- Job: holds one end of a bumper on a tracked cargo robot and leads blows into the frame.
- Datum: the bumper's centre line. The bumper is 25 mm square, lies crosswise, and its end is cut at 45 degrees where the arm meets it.
- A 25 mm square cross member meets the arm's inner face, its centre 190 mm behind the datum at the front of the robot and 55 mm at the rear.
- A 2 mm chassis sheet lies along the arm's outer face. It begins 197.5 mm behind the datum at the front and 62.5 mm at the rear.
- Loads: 5.2 kN lengthwise, when one corner stops the robot; 981 N downward at the bumper, from a person standing on it.
- Outdoors, in mud and rain.
- 8,000 a year, for front and rear.

The person on the bumper decides the section, since the front arm stands out 190 mm from the cross member: 981 N x 190 mm = 186 N m. In 25 x 25 x 2 mm square tube that gives about 152 MPa, less than half of S355's yield. The lengthwise blow is mild, 5.2 kN over 177 mm² or 29 MPa.

The same 25 mm as the bumper lets the two meet in a plain 45 degree mitre, which also closes both tube ends. The other end is cut square.

Front and rear could have different lengths. I use one, 310 mm on the centre line, so that there is a single saw setting and nothing to mix up in the jig. At the front it still lies along the chassis sheet for 112 mm, which gives the weld length to carry the blow on.

The model, in build123d:

```python
"""Bumper arm, along z about the middle of its length. The bumper's centre line crosses it at z = 155, and +x is the outer side."""

import math
from build123d import *

FRAME_TUBE = (25, 25, 2)
TUBE_CORNER = 1.5  # outside corner radius, in walls
BUMPER_ARM_L = 310
CUT = Mode.SUBTRACT


def tube_corner(wall, radius=None):
    return radius or TUBE_CORNER * wall


section = FRAME_TUBE
length = BUMPER_ARM_L
start = 0
end = 45

w, h, *wall = section
with BuildPart() as stock:
    with BuildSketch():
        if wall:
            RectangleRounded(w, h, tube_corner(*wall))
            RectangleRounded(w - 2 * wall[0], h - 2 * wall[0], tube_corner(*wall) - wall[0], mode=CUT)
        else:
            Rectangle(w, h)
    extrude(amount=length / 2 + w, both=True)
    for way, mitre in ((-1, start), (1, end)):
        split(bisect_by=Plane((0, 0, way * length / 2), z_dir=(math.tan(math.radians(mitre)), 0, -way)))

result = stock.part
```
